When this toy robot folds, a pinion swings its torso. Please design the piece between the two, which must let go if a child forces the torso.

Datum: torso pivot, with angles from the torso's upward direction toward its front, and x from the car's middle to its left. The pinion has 10 teeth, module 0.8, shift +0.3, at x 15.6 to 22.8, centres 17.6 mm. The lever that carries it has its face at x 15.6, beside your piece. Seen from the torso it moves from 200° to 219°. The wanted ratio is 10:34.

The torso's leg has its inner face at x 23. A V groove runs along it through the pivot, 3.8 mm wide at x 22.8, with flanks at 30° to the face and its floor at x 23.7, ending 6.5 mm above the pivot. A 3 mm steel pin passes through the leg, and a spring on it draws your piece toward the leg with 18 N. The torso's back plate ends 1.5 mm below the pivot, 7 to 10 mm behind it, and swings up to 25° toward the pinion when your piece lets go.

The torso's weight asks 28 mN m. 60,000 a year.

The pinion travels 19° round the piece, less than two pitches of a 34-tooth wheel, so five teeth are enough. They run 6.2 mm wide on a short rim, tied to the hub by a 4 mm web.

Two cones on the outer face sit in the groove, one on each side of the pin at 4.4 mm, as far out as the groove allows. With 30° flanks they hold 18 × tan 30° × 4.4 = 46 mN m before friction, against the 28 needed. Pushed harder, they ride up the flanks and the piece slides away from the leg against the spring, so the teeth are spared. They are 0.8 mm high and clear the groove's floor.

The 2.96 mm bore grips the pin, which therefore slides along with the piece. Blind holes behind the cones keep the section even.

Acetal suits both the teeth and the sliding cones. All features face along the pivot, so the mould needs no slides.

The model, in CadQuery:

```python
"""Lift sector. Origin on the torso's pivot in the car's middle, x up the torso, y to its front; z is the brief's x."""

import math
import cadquery as cq

GRIP = 0.04
SHAFT = 3.0
LIFT_MODULE = 0.8
LIFT_WHEEL = 34
LIFT_ANGLE = 57
TORSO_ANGLE = 37
BACKLASH = 0.1
LAST_SHIFT = 0.3
LEVER_LEVEL = 12.6
SECTOR_LEVEL = 18.8
SECTOR_END = 22.8
SECTOR_RIM = 10.5
SECTOR_DOG, SECTOR_DOG_D, SECTOR_DOG_HEIGHT, SECTOR_DOG_FLANK = 4.4, 3.8, 0.8, 30  # a cone on each side of the pin carries the torso by a groove in its leg; the sector slides out of it together with its pin
SECTOR_HUB, SECTOR_YOKE, SECTOR_WEB = 16.6, (6.6, 4.4), (-3.8, 2)  # half length and width under the cones; the web's edges, set off so that the released torso's back plate passes


def sin(degrees):
    return math.sin(math.radians(degrees))


def cos(degrees):
    return math.cos(math.radians(degrees))


def tan(degrees):
    return math.tan(math.radians(degrees))


def polar(radius, angle):
    return (radius * cos(angle), radius * sin(angle))


def post(at, d, z0, z1, draft=0.6):
    """A round post of diameter d at z0; it narrows toward z1 by the draft."""
    height = abs(z1 - z0)
    way = cq.Vector(0, 0, math.copysign(1, z1 - z0))
    return cq.Solid.makeCone(d / 2, d / 2 - height * tan(draft), height, cq.Vector(*at, z0), way)


def teeth(plane, count, module, shift, first, only):
    """The outline of an involute wheel's sector, 20 degrees, with so many teeth round the one at the angle first."""
    pitch = module * count / 2
    base, tip, root = pitch * cos(20), pitch + module * (1 + shift - 0.15 * (shift > 0)), pitch - module * (1.25 - shift)

    def involute(r):
        a = math.acos(min(base / r, 1))
        return math.degrees(math.tan(a) - a)

    def half(r):
        return math.degrees((math.pi / 2 + 2 * shift * tan(20) - BACKLASH) / count) + involute(pitch) - involute(r)

    profile = plane.moveTo(0, 0)
    for k in range(-(only // 2), only - only // 2):
        at = first + 360 * k / count
        rise, fall = ([polar(r, at + s * half(r)) for r in (root, (max(root, base) + tip) / 2, tip)] for s in (-1, 1))
        profile = (
            profile.lineTo(*rise[0])
            .threePointArc(rise[1], rise[2])
            .lineTo(*fall[2])
            .threePointArc(fall[1], fall[0])
        )
    return profile.close()


middle = 180 + LIFT_ANGLE - TORSO_ANGLE + 360 / LIFT_WHEEL
long, wide = SECTOR_YOKE
dogs = [(SECTOR_DOG, 0), (-SECTOR_DOG, 0)]

sector = teeth(
    cq.Workplane("XY", origin=(0, 0, SECTOR_HUB)), LIFT_WHEEL, LIFT_MODULE, -LAST_SHIFT - 0.1, middle, 5
).extrude(SECTOR_END - SECTOR_HUB)
sector = sector.cut(cq.Workplane(obj=post((0, 0), 2 * SECTOR_RIM, SECTOR_END, LEVER_LEVEL, -1)))

yoke = (
    cq.Workplane("YX", origin=(0, 0, SECTOR_END))
    .placeSketch(cq.Sketch().rect(2 * wide, 2 * long).vertices().fillet(wide - 0.1))
    .extrude(SECTOR_END - SECTOR_LEVEL, taper=0.6)
)
web = (
    cq.Workplane("YX", origin=(0, 0, SECTOR_END))
    .center(sum(SECTOR_WEB) / 2, (SECTOR_RIM + 0.5) / 2)
    .rect(SECTOR_WEB[1] - SECTOR_WEB[0], SECTOR_RIM + 0.5)
    .extrude(SECTOR_END - SECTOR_LEVEL, taper=0.6)
    .rotate((0, 0, 0), (0, 0, 1), middle)
)
sector = sector.union(yoke).union(web)

for at in dogs:
    sector = sector.union(
        cq.Workplane(obj=post(at, SECTOR_DOG_D, SECTOR_END, SECTOR_END + SECTOR_DOG_HEIGHT, 90 - SECTOR_DOG_FLANK))
    )
sector = sector.union(cq.Workplane(obj=post((0, 0), 7, SECTOR_LEVEL, SECTOR_HUB)))

sector = sector.cut(cq.Workplane("XY").circle((SHAFT - GRIP) / 2).extrude(30))
for at in dogs:
    sector = sector.cut(cq.Workplane(obj=post(at, 2.2, SECTOR_HUB, SECTOR_END - 1)))

result = sector
```
